A servo in the drone's belly tilts the camera through a wire rod; this crank is the camera's end of that linkage.

Measure from the camera's tilt axis and the end face of its 5 mm trunnion on the drone's right. From that face a 2.6 mm square stub stands out 4.3 mm, its sides level and upright when the camera is level. The rod is 0.8 mm wire. It runs 2.1 mm out from the face and bends back to it. The servo's lever has its hole at a radius of 5.2 mm, leaning 27.6° back from upright with the camera level. The crank must stay parallel to it through 90° of tilt.

The rod pushes with 5.4 N at most. Round the crank there is a radius of 7.6 mm out to 2.6 mm from the face, then 4.6 mm out to 5.6 mm. No slip on the stub. 100,000 a year.

A wire end turns in this part for its whole life with no lubricant, so I mould it in acetal, which slides well on steel.

The lever's hole is 5.2 mm from the axis and leans 27.6° back, copying the servo's lever, so the camera turns degree for degree with the servo. The hole is 0.9 mm for the 0.8 mm wire, with a lead-in on the side where the rod enters. The lever is 1.6 mm thick and lies against the trunnion's face, so the wire passes right through it.

The hub is 5.4 mm across at the lever, 5.3 mm beyond it, and 4.3 mm long, the stub's full length. Its square socket measures 2.54 mm on a 2.6 mm stub: the 0.06 mm press takes out the play, and no screw is needed. About 0.85 mm of wall remains at the socket's corners.

The part in CadQuery (millimetres):

```python
"""Tilt crank. Along z, outward from the trunnion's face at z = 0; x is forward and y up when the camera is level. It is pressed onto the square, up to the trunnion."""

import math
import cadquery as cq

GAP = 0.1
LEAD_IN = 0.3
TILT_Y, TILT_Z, TILT = 73, 12.7, 90
SERVO_Y = 43
SERVO_Z = 22.1
CRANK = 5.2
LEVER = 1.6
ROD_D = 0.8
SQUARE = 2.6
SQUARE_PRESS = 0.06


def turned(point, degrees):
    """A point of the plan, turned about the origin."""
    c, s = math.cos(math.radians(degrees)), math.sin(math.radians(degrees))
    return (point[0] * c - point[1] * s, point[0] * s + point[1] * c)


ROD_SLOPE = math.degrees(math.atan2(SERVO_Z - TILT_Z, SERVO_Y - TILT_Y))
CRANK_ANGLE = ROD_SLOPE - 90 + TILT / 2
CRANK_PIN, ROD_HOLE = turned((CRANK, 0), CRANK_ANGLE), ROD_D + GAP


def lever(hub):
    """The crank's lever, with its hub and the hole for the rod."""
    arm = (
        cq.Workplane("XY")
        .center(CRANK_PIN[0] / 2, CRANK_PIN[1] / 2)
        .slot2D(CRANK + 2.9, 2.9, CRANK_ANGLE)
        .extrude(LEVER)
    )
    return (
        cq.Workplane("XY")
        .circle(hub / 2)
        .extrude(LEVER)
        .union(arm)
        .copyWorkplane(cq.Workplane("XY", origin=(0, 0, LEVER)))
        .pushPoints([CRANK_PIN])
        .cskHole(ROD_HOLE, ROD_HOLE + 2 * LEAD_IN, 90)
    )


hub, long, socket = 5.4, 4.3, SQUARE - SQUARE_PRESS
crank = (
    lever(hub)
    .union(cq.Workplane("XY").workplane(offset=LEVER).circle((hub - 0.1) / 2).extrude(long - LEVER))
    .cut(cq.Workplane("XY").rect(socket, socket).extrude(long))
    .cut(
        cq.Workplane("XY")
        .rect(socket + 2 * LEAD_IN, socket + 2 * LEAD_IN)
        .extrude(LEAD_IN + 0.05, taper=45)
    )
)

result = crank
```
